Needed: a cover over the water pipe that runs along a robot's sloping rear deck. Heights are from the pipe's axis; x starts at the deck's rear edge.
- Pipe: 114.3 mm across, running the full length. The cover must not touch it.
- Deck edge at x 0, height 64. A closing plate, 144 wide, stands from x 344.
- The side panels end at y ±72. The right one falls from height 64 at x 0 to −5 at x 346. The left one is level to x 227, then drops to the same slope.
- At x 300 a pipe bracket, 196 wide, reaches up to height −16.
- Two rating plates, each 68 long and 100 wide, are glued on top.
- Knocks and spray only. 200 a year.

A channel with its open side down needs just two bends, so I take 2 mm S235, laser-cut and bent, 344 mm long and 144 wide.

Its top is level with the deck. The underside then lies at height 62, which leaves 4.8 mm over the pipe, and the walls leave 12.8 mm beside it. Between the bends the top is flat for 136 mm, enough for the 100 mm plates.

The walls reach down to height −11 along their whole length. That is below the lowest point of the sloping panels, so these can be welded to a wall everywhere, and the walls need no taper. It is also 5 mm above the pipe bracket. Left and right walls are the same, although the panels beside them differ.

CAD program (FreeCAD, mm):

```python
"""Tunnel. The deck's rear edge lies at x 290 here, and the pipe's axis at z 386."""

import FreeCAD as App
import Part
from FreeCAD import Vector

SHEET, SHEET_R = 2, 2
COVER_TAIL = 636
DECK_Z = 450
DECK_X = (-290, 290)
TAIL_Z = 381
TUNNEL_HALF = 72


def rounded_block(x0, x1, y, low, top, r):
    """Block from -y to y, with its two long top edges rounded."""
    block = Part.makeBox(x1 - x0, 2 * y, top - low, Vector(x0, -y, low))
    edges = [e for e in block.Edges if abs(e.CenterOfMass.z - top) < 0.001 and abs(abs(e.CenterOfMass.y) - y) < 0.001]
    return block.makeFillet(r, edges)


x0, x1, y, low = DECK_X[1], COVER_TAIL - SHEET, TUNNEL_HALF, TAIL_Z - 6
outside = rounded_block(x0, x1, y, low, DECK_Z, SHEET_R + SHEET)
inside = rounded_block(x0 - 1, x1 + 1, y - SHEET, low - 1, DECK_Z - SHEET, SHEET_R)
tunnel = outside.cut(inside)

result = tunnel
Part.show(result)
```
